The bridge of a cutting table runs along two steel rim tubes. At each end of its travel an arm under the bridge meets a rubber buffer, and this part holds the buffer.

- The rim tube's flat underside is the datum. It is 120 mm wide with a 5 mm wall, and can be welded to. On its middle line it has a 25 mm vent, 110 mm from each end of the frame.
- The buffers' axes lie 25 mm outward of that middle line. The front buffer's seat is 175 mm from the frame's front end, and the rear one's 140 mm from its rear end.
- The buffer is 25 mm in diameter and 20 mm high, with an M6 stud 8 mm long. Its axis lies along the travel, 26 mm below the datum.
- The arm is 6 mm thick and meets the buffer near its middle.
- An energy chain passes 43 mm below the datum.
- Worst blow: 2 kN along the buffer's axis, when a bridge end arrives at full speed with its motor still pushing.
- Workshop with metal dust and splashed water.
- 160 a year.

The part has to hang a threaded face below the tube and take 2 kN at 26 mm from it. A 50 mm length of 40 x 40 x 6 mm steel angle does that with one saw cut and one tapped hole.

One leg lies flat under the tube, on the side away from the bridge. The blow therefore presses the end of that leg against the tube, and the weld isn't left to peel alone. The other leg hangs down 40 mm, which leaves 3 mm to the chain.

The hanging leg bends most where it meets the other one, 20 mm from the buffer's axis. There 2000 x 20 / (50 x 6² / 6) = 133 MPa, which S235 carries. Its 6 mm also give the M6 stud a full thread, and the stud's last 2 mm stand free behind. The stop is welded on and painted with the frame.

At the rear, the flat leg covers almost half of a vent that is 110 mm from the frame's end, and 22.5 mm of the leg's inner edge then has no tube to be welded to. The rim tube's designer is therefore asked to move the vents to 80 mm from the frame's ends, before the tubes are drilled. That leaves 7.5 mm between vent and leg for the weld, and the stop keeps its shape.

The model, in FreeCAD:

```python
"""Long stop.

The origin is where the buffer's axis meets its seat. z points along the travel toward the bridge, and y points down: the rim tube's underside is at y = -26.
"""

import FreeCAD as App
import Part
from FreeCAD import Vector

DOWN = Vector(0, 0, -1)
STOP_W = 40
STOP_T = 6
STOP_DROP = 26
BUFFERS = {"Long": (25, 20, 6), "Cross": (16, 15, 5)}  # diameter, height, stud


foot, tip = -STOP_DROP, STOP_W - STOP_DROP
corners = [(foot, 0), (tip, 0), (tip, -STOP_T), (foot + STOP_T, -STOP_T), (foot + STOP_T, -STOP_W), (foot, -STOP_W)]
outline = Part.makePolygon([Vector(-25, y, z) for y, z in corners + corners[:1]])
part = Part.Face(outline).extrude(Vector(50, 0, 0))
hole = Part.makeCylinder(BUFFERS["Long"][2] / 2, STOP_T, Vector(0, 0, 0), DOWN)

result = part.cut(hole)
Part.show(result)
```
